Under a small drone's left wing, one removable piece closes the servo's opening and holds the servo, so that both come out together.

- Positions run from the servo's output axis, which lies parallel to the hinge: a outboard from the arm's plane, b aft.
- The wing's recess spans a -38.5 to 11.5 and b -26 to 22, plus 0.25 mm all round. Its seat is 6.1 mm below the axis, and inside the seat the wing is open over a -31.5 to 4.5 and b -24 to 20. M2 threads lie at a -35 and 8, b -5.
- Servo: body 12.2 mm thick, lying on its side, from b -16.7 to 6.1. The ears' mounting face is at a -14.25, with screw holes at b -19.2 and 8.6.
- The 17 mm arm points down and swings 25 degrees each way. At stall its rod pulls up to 12 N.
- The outside follows the wing's lower skin.
- 40 a year.

Holding the servo on the cover means that its screws can be driven on the bench, where there is room. I print cover and posts together in PA12, lying with the posts up.

The servo's half thickness is 6.1 mm, the same as the depth of the seat, so its case rests on the cover's flat inner face. Two posts rise 9.6 mm to the ears. Each is 8.5 mm long along the screw, with a 1.7 mm pilot for a 2.2 mm tapping screw. The pull runs across the screws and bends the posts, which are 5.5 mm thick in that direction.

The arm passes a slot of 4 x 15 mm, which is long enough for 25 degrees each way. The outer face takes the wing's curve. The M2 screws sit in shallow recesses with 1.2 mm of nylon under each head.

The part in CadQuery (millimetres):

```python
"""Left servo cover, in its place on the aircraft: x runs outboard from the aircraft's middle, y aft and z up.

The brief's a and b are the x and y of SERVO_PLANE; the servo's output axis lies SERVO_Z above that plane.
"""

import math
import cadquery as cq

UP = (0, 0, 1)
ROOT = (142, -62.5, 179, 0.11, 0)
TIP = (521, 108, 246, 0.11, 0)
ROOT_X = ROOT[0]
TIP_X = TIP[0]
CAMBER, REFLEX = 0.185, 0.78  # the mean line crosses the chord at 78%, which trims the tailless wing
TRAILING_EDGE = 1.0
M2_CLEAR = 2.4
M2_HEAD_ROOM = 4.6
TAPPING_PILOT = 1.7
HINGE_CHORD = 0.75
HINGE_Z = 0.2
HORN_X = 372
LINK, SERVO_Z = 45, 1.8  # the servo's axis ahead of the hinge and above it
SERVO_W = 12.2
SERVO_HOLES = (-19.2, 8.6)
SERVO_ARM_AT = 14.25
SERVO_POST = 8.5
COVER = (-38.5, 11.5, -26, 22)
COVER_SCREWS, COVER_GRIP = [(-35, -5), (8, -5)], 1.2  # the servo and its cover lie under the wing
COVER_TOP = SERVO_Z - SERVO_W / 2


def skin_point(station, turn):
    """A point of a station's airfoil: turn runs from -1 (trailing edge, below) through 0 (nose) to 1."""
    x, nose, tail, thickness, rise = station
    chord, u = tail - nose, turn ** 2
    half = 5 * thickness * chord * (0.2969 * u ** 0.5 - 0.126 * u - 0.3516 * u ** 2 + 0.2843 * u ** 3 - 0.1036 * u ** 4)  # NACA four-digit
    mean = CAMBER * chord * u * (1 - u) * (1 - u / REFLEX) + rise * (1 - u)
    return cq.Vector(x, nose + u * chord, mean + math.copysign(half + TRAILING_EDGE / 2 * u, turn))


def wing_station(x):
    f = (x - ROOT_X) / (TIP_X - ROOT_X)
    return tuple(a + f * (b - a) for a, b in zip(ROOT, TIP))


def mean_point(station, share):
    turn = math.sqrt(share)
    return (skin_point(station, turn) + skin_point(station, -turn)) * 0.5


def airfoil(station):
    """A station's section."""
    points = [skin_point(station, k / 20) for k in range(-20, 21)]
    skin = cq.Edge.makeSpline(points, parameters=list(range(len(points))))
    return cq.Wire.assembleEdges([skin, cq.Edge.makeLine(points[-1], points[0])])


def wing_form():
    return cq.Workplane(obj=cq.Solid.makeLoft([airfoil(ROOT), airfoil(TIP)], True))


def hinge_point(x):
    return cq.Vector(x, mean_point(wing_station(x), HINGE_CHORD).y, HINGE_Z)


HINGE_WAY = (hinge_point(TIP_X) - hinge_point(ROOT_X)).normalized()
HORN_PLANE = cq.Plane(hinge_point(HORN_X), xDir=HINGE_WAY, normal=UP)  # x along the hinge, y aft
SERVO_PLANE = cq.Plane(HORN_PLANE.toWorldCoords((0, -LINK, 0)), xDir=HINGE_WAY, normal=UP)


def make_left_servo_cover():
    a0, a1, b0, b1 = COVER
    cover = (
        cq.Workplane(SERVO_PLANE)
        .workplane(offset=-20)
        .center((a0 + a1) / 2, (b0 + b1) / 2)
        .rect(a1 - a0, b1 - b0)
        .extrude(COVER_TOP + 20)
        .edges("|Z")
        .fillet(2)
        .intersect(wing_form())
    )

    for b in SERVO_HOLES:  # posts for the servo's ears
        away = math.copysign(1, b)
        post = (
            cq.Workplane(SERVO_PLANE)
            .workplane(offset=COVER_TOP)
            .center(-SERVO_ARM_AT - SERVO_POST / 2, b + away * (3.2 - 2.3) / 2)
            .rect(SERVO_POST, 2.3 + 3.2)
            .extrude(SERVO_Z + 3.5 - COVER_TOP)
        )
        pilot_plane = cq.Plane(
            SERVO_PLANE.toWorldCoords((-SERVO_ARM_AT, b, SERVO_Z)), xDir=UP, normal=HINGE_WAY * -1
        )
        pilot = cq.Workplane(pilot_plane).circle(TAPPING_PILOT / 2).extrude(SERVO_POST)
        cover = cover.union(post).cut(pilot)

    # the arm swings through here
    arm_slot = cq.Workplane(SERVO_PLANE).rect(4, 15).extrude(-20).edges("|Z").fillet(1.5)
    cover = cover.cut(arm_slot)

    # clearance holes that leave COVER_GRIP of wall above the screws' heads
    for depth, d in ((0, M2_CLEAR), (COVER_GRIP, M2_HEAD_ROOM)):
        cover = cover.cut(
            cq.Workplane(SERVO_PLANE)
            .workplane(offset=COVER_TOP - depth)
            .pushPoints(COVER_SCREWS)
            .circle(d / 2)
            .extrude(-20)
        )
    return cover


result = make_left_servo_cover()
```
